This bracket holds a worm and its stepper on a camera head's gear plate. The worm's axis is z, with zero at mid-thread, 21.5 from the plate. Two M3 screws come through the plate at z = -21 and 25. The worm turns in a 685 bearing (11 across) at z = -22 to -17 and a 6800 (19 across) at 21.5 to 26.5. The motor has a NEMA 17 face at z = 29: 42 square, pilot 22 x 2, four M3 on a 31 square; its pilot closes the bearings in through a 0.5 shim. The worm wheel, 41.6 across, turns in the worm's plane with its axis 26.4 to one side. A small fork plate for a slip ring must lie 34 from the gear plate, facing away from it. The gear pushes the worm endwise with up to 150 N. Covered and greased; 40 a year.

Both bearings and the motor must share one axis, so I mill the bracket from a single block of 6061-T6 and bore all the seats from the motor's side in one holding. The small bearing's 11 mm seat is reached through the large one's 19 mm bore.

The motor cheek is 42 x 42.5 and 7 thick. Its inner face at z = 22 passes the wheel's rim by 1.2 mm. The pilot recess is 3 deep, so the 6800 stands 0.5 proud of its floor. The shim then bears on the bearing alone and sets the worm's end play.

A foot 20 wide and 10 thick joins this cheek to the far one and has two blind M3 threads. It is narrow enough to leave the motor's screws free. The far cheek is 8 thick and ends 12.5 beyond the worm's axis, exactly at the fork plate's height, with two M3 threads 12 apart.

The part in FreeCAD (millimetres):

```python
"""Worm bracket. The worm's axis is z, the motor sits on top and the sole faces +y."""

import FreeCAD as App
import Part
from FreeCAD import Vector

PITCH = {3: 0.5, 4: 0.7, 5: 0.8, 6: 1, 8: 1.25}
CLEAR = {3: 3.4, 4: 4.5, 5: 5.5, 6: 6.6, 8: 8.4}
BEARINGS = {6002: (15, 32, 9), 6805: (25, 37, 7), 6802: (15, 24, 5), 6800: (10, 19, 5), 685: (5, 11, 5)}
SEAT_FIT = 0.01
STAY_SCREWS = [(-6, 0), (6, 0)]
STAY_THREAD = 5.5
MODULE = 0.8
WHEEL_TEETH = 50
WORM_PD = 12.8
WORM_Z = -21.5
WORM_X = (MODULE * WHEEL_TEETH + WORM_PD) / 2
PILOT_DEPTH = 3
STEPPER = 42
STEPPER_PILOT = 22
STEPPER_HOLES = [(x, y) for x in (-15.5, 15.5) for y in (-15.5, 15.5)]
CHEEK_Y, CHEEK_T, FAR_CHEEK_Y, FAR_CHEEK_T, BRACKET_W, BRACKET_FOOT, FAR_CHEEK_H = 29, 7, -25, 8, 20, 10, 12.5
BRACKET_SCREWS = [(WORM_X, -21), (WORM_X, 25)]
BRACKET_THREAD = 8
FAR_CHEEK_HOLE = 9
CENTRE = [(0, 0)]


def facing(origin, z_dir, x_dir):
    z, x = Vector(*z_dir), Vector(*x_dir)
    return App.Placement(Vector(*origin), App.Rotation(x, z.cross(x), z, "ZXY"))


def top(z):
    return App.Placement(Vector(0, 0, z), App.Rotation())


def holes(part, face, points, d, depth):
    down = face.Rotation.multVec(Vector(0, 0, -1))
    for x, y in points:
        part = part.cut(Part.makeCylinder(d / 2, depth, face.multVec(Vector(x, y, 0)), down))
    return part


def tapped(part, face, points, m, depth):
    """Blind threads, drilled three pitches deeper."""
    part = holes(part, face, points, m, depth)
    return holes(part, face, points, m - PITCH[m], depth + 3 * PITCH[m])


BRACKET_SOLE = facing((0, -WORM_Z, 0), (0, 1, 0), (0, 0, 1))
STAY_Y = FAR_CHEEK_Y + FAR_CHEEK_T / 2
STAY_SEAT = facing((0, -FAR_CHEEK_H, STAY_Y), (0, -1, 0), (1, 0, 0))

cheek = Part.makeBox(STEPPER, STEPPER / 2 - WORM_Z, CHEEK_T,
                     Vector(-STEPPER / 2, -STEPPER / 2, CHEEK_Y - CHEEK_T))
foot = Part.makeBox(BRACKET_W, BRACKET_FOOT, CHEEK_Y - FAR_CHEEK_Y,
                    Vector(-BRACKET_W / 2, -WORM_Z - BRACKET_FOOT, FAR_CHEEK_Y))
far_cheek = Part.makeBox(BRACKET_W, FAR_CHEEK_H - WORM_Z, FAR_CHEEK_T,
                         Vector(-BRACKET_W / 2, -FAR_CHEEK_H, FAR_CHEEK_Y))
p = cheek.multiFuse([foot, far_cheek]).removeSplitter()

p = holes(p, top(CHEEK_Y), CENTRE, STEPPER_PILOT + 0.1, PILOT_DEPTH)
p = holes(p, top(CHEEK_Y), CENTRE, BEARINGS[6800][1] + SEAT_FIT, CHEEK_T)
p = holes(p, top(CHEEK_Y), STEPPER_HOLES, CLEAR[3], CHEEK_T)
p = holes(p, top(FAR_CHEEK_Y + FAR_CHEEK_T), CENTRE, BEARINGS[685][1] + SEAT_FIT, BEARINGS[685][2])
p = holes(p, top(FAR_CHEEK_Y + FAR_CHEEK_T), CENTRE, FAR_CHEEK_HOLE, FAR_CHEEK_T)
p = tapped(p, BRACKET_SOLE, [(y, 0) for _, y in BRACKET_SCREWS], 3, BRACKET_THREAD)
p = tapped(p, STAY_SEAT, STAY_SCREWS, 3, STAY_THREAD)

result = p
Part.show(result)
```
